This shelf ties the two walls of a fan module together and carries its floating plug. Distances are back from the module's face and across from the left wall's outer side. The left wall, 0.8 mm thick, has two slots 5.8 x 1.3 mm, centred 55.7 and 66.3 mm back. On the right a steel ledge lies on top of the shelf from 39.2 mm across, with 2.1 mm rivet holes 42.4 mm across, 60.5 and 65.7 mm back. The plug's carrier has two 2.4 mm studs, 60.9 mm back, 26.6 and 33.0 mm across, and must slide 0.4 mm to either side. When plugged in, it pushes towards the face with 40 N on the shelf's rear edge, 68.9 mm back, over a width of 8 mm. Make 100,000 a year.

Galvanised steel 0.8 mm thick is enough: the plugging force presses on the rear edge with 40 / (8 x 0.8) = 6 MPa. The part is a flat plate, 15.8 x 45.5 mm, from a progressive die.

Two tabs 5.2 mm long enter the left wall's slots, and small nibs on their ends are staked over outside. The other side is riveted under the ledge through two 2.1 mm holes. The left side thus needs no loose hardware.

The studs run in slots 3.2 mm long and 2.6 mm wide. That gives the 0.4 mm of travel each way but only 0.1 mm fore and aft, and the rear edge takes the push. A pressed rib 1.2 mm high lies near the left wall.

CAD program (FreeCAD, mm):

```python
"""Deck."""

import FreeCAD as App
import Part
from FreeCAD import Vector

T = 0.8
PUNCH_R, EMBOSS_R = 0.4, 1
SLOT_XS = (-66.3, -55.7)
RIVET_HOLE = 2.1
DECK_W = 45.5
TAB_L = 5.2
DECK_REAR, DECK_FRONT = SLOT_XS[0] - TAB_L / 2, SLOT_XS[1] + TAB_L / 2
NIB_L, NIB_HEAD_T, NIB_HEAD_H = 2, 0.25, 1.8
RIB_Y, RIB_L, RIB_W, RIB_H = 9.2, 12, 2.5, 1.2  # the rib ends short of the edge
DECK_RIVETS = [(-65.7, 42.4), (-60.5, 42.4)]
CARD_Y = 29.8
GUIDE_PEGS, GUIDE_STUD, GUIDE_HOLE = [(8, -3.2), (8, 3.2)], (2.4, 4, 0.9), 2.6
FLOAT = 0.4
GUIDE_SLOT = GUIDE_STUD[0] + 2 * FLOAT


def uprights(shape):
    """The edges that stand along Z."""
    return [
        e for e in shape.Edges
        if e.BoundBox.ZLength > T / 2 and e.BoundBox.XLength < 0.01 and e.BoundBox.YLength < 0.01
    ]


# The deck in plan, with a notch between the two tabs
a, b = SLOT_XS[0] + TAB_L / 2, SLOT_XS[1] - TAB_L / 2
notch = Part.makeBox(b - a, T, T, Vector(a, 0, 0))
deck = Part.makeBox(DECK_FRONT - DECK_REAR, DECK_W, T, Vector(DECK_REAR, 0, 0))
deck = deck.makeFillet(1, [e for e in uprights(deck) if e.CenterOfMass.y > DECK_W - 0.1])
deck = deck.makeFillet(PUNCH_R, [e for e in uprights(deck) if e.CenterOfMass.y < 0.1])
deck = deck.cut(notch)
deck = deck.makeFillet(0.3, [
    e for e in uprights(deck)
    if a - 0.1 < e.CenterOfMass.x < b + 0.1 and e.CenterOfMass.y < T + 0.1
])

for x, y in DECK_RIVETS:
    deck = deck.cut(Part.makeCylinder(RIVET_HOLE / 2, T, Vector(x, y, 0)))

r, h = GUIDE_HOLE / 2, (GUIDE_SLOT - GUIDE_HOLE) / 2
outline = Part.Wire([
    Part.LineSegment(Vector(r, -h, 0), Vector(r, h, 0)).toShape(),
    Part.Arc(Vector(r, h, 0), Vector(0, h + r, 0), Vector(-r, h, 0)).toShape(),
    Part.LineSegment(Vector(-r, h, 0), Vector(-r, -h, 0)).toShape(),
    Part.Arc(Vector(-r, -h, 0), Vector(0, -h - r, 0), Vector(r, -h, 0)).toShape(),
])
slot = Part.Face(outline).extrude(Vector(0, 0, T))
for x, y in GUIDE_PEGS:
    deck = deck.cut(slot.translated(Vector(DECK_REAR + x, CARD_Y + y, 0)))

# The pit of an emboss with a flat top of RIB_L x RIB_W;
# its straight foot reaches T below the deck
pit_l, pit_w = RIB_L + 2 * RIB_H, RIB_W + 2 * RIB_H
pit = Part.makeBox(
    pit_l, pit_w, T + RIB_H,
    Vector((DECK_REAR + DECK_FRONT - pit_l) / 2, RIB_Y - pit_w / 2, -T),
)
pit = pit.makeFillet(EMBOSS_R + RIB_H, uprights(pit))
pit = pit.makeChamfer(RIB_H, [e for e in pit.Edges if e.BoundBox.ZMin > RIB_H / 2])
deck = deck.fuse(pit.translated(Vector(0, 0, T))).cut(pit)

# Staked nib heads
heads = [
    Part.makeBox(
        NIB_L, NIB_HEAD_T, NIB_HEAD_H,
        Vector(x - NIB_L / 2, -NIB_HEAD_T, (T - NIB_HEAD_H) / 2),
    )
    for x in SLOT_XS
]

result = deck.multiFuse(heads).removeSplitter()
Part.show(result)
```
